Needed: the removable top cover of a forklift's motor room, 120 a year. It also holds a stop button and a key switch.

Datum: the corner where the outer faces of the well wall and the rear wall meet, level with their tops. x runs along the rear wall, y forward.
- Supports: well wall top, x 0 to 25; rear wall top, y 0 to 12; a bar 12 mm wide centred on y 330.
- The far side wall rises past the cover at x 620. The next deck plate, 3 mm thick, ends at y 330.75; beside the well wall, beyond x -3.5, it runs on to y 310.
- A 2 mm panel hangs on the rear wall's outer face, its edge level with the top.
- Tapped M5 holes at (12.5, 245), (80, 6) and (550, 6).
- Stop button at (140, 170) and key switch at (80, 135), both for 22.3 mm holes.
- Somebody may lean on it with 300 N.
- Cold, damp air; the cover need not be watertight.

All supports lie at one level, so the cover can stay flat: one laser-cut blank of 3 mm DC01, painted, with no folds. It matches the next deck's thickness, so the top is even across the seam.

The clear span from bar to rear wall is 312 mm. If a strip 300 mm wide carries the 300 N at its middle, it sinks about 1.3 mm at 52 MPa, so no stiffener is needed.

The blank is 621 x 331.25 mm. It overhangs the well wall by 2 mm and covers the 2 mm rear panel's upper edge. It leaves 1 mm to the side wall and a 1.5 mm seam to the deck, so it lifts straight out. Three 5.5 mm holes take the M5 screws, and two of 22.3 mm the operators. Corners have a 3 mm radius.

CAD program (build123d, mm):

```python
"""Motor cover, drawn in the truck's coordinates, with y rearward and its underside at z = 0.

The brief's x is x + 120 here, and its y is 1205 - y.
"""

from build123d import *

INSIDE = 500
BODY_REAR = 1205
DECK_T = 3
WELL_X = -120
WELL_Y = 868
WELL_WALL = 25
REAR_PANEL_T = 2
DECK_SCREWS = [(-430, 480), (0, 480), (430, 480), (-430, WELL_Y + WELL_WALL / 2), (WELL_X + WELL_WALL / 2, 960), (-40, 1199), (430, 1199)]
DECK_SEAM = 875
SEAM = 1.5
STOP_AT = (20, 1035)
KEY_AT = (-40, 1070)
CLEAR = {3: 3.4, 4: 4.5, 5: 5.5, 6: 6.6, 8: 9, 10: 11, 12: 13.5, 16: 17.5, 20: 22}
CUT = Mode.SUBTRACT


def rect(u0, u1, v0, v1, radius=0, mode=Mode.ADD):
    with Locations(((u0 + u1) / 2, (v0 + v1) / 2)):
        if radius:
            RectangleRounded(abs(u1 - u0), abs(v1 - v0), radius, mode=mode)
        else:
            Rectangle(abs(u1 - u0), abs(v1 - v0), mode=mode)


def discs(points, d, mode=Mode.ADD):
    with Locations(*points):
        Circle(d / 2, mode=mode)


def holes(points, d):
    discs(points, d, CUT)


with BuildPart() as cover:
    with BuildSketch():
        rect(WELL_X - 2, INSIDE - 1, DECK_SEAM + SEAM / 2, BODY_REAR + REAR_PANEL_T, 3)
        holes(DECK_SCREWS, CLEAR[5])
        holes([STOP_AT, KEY_AT], 22.3)
    extrude(amount=DECK_T)

result = cover.part
```
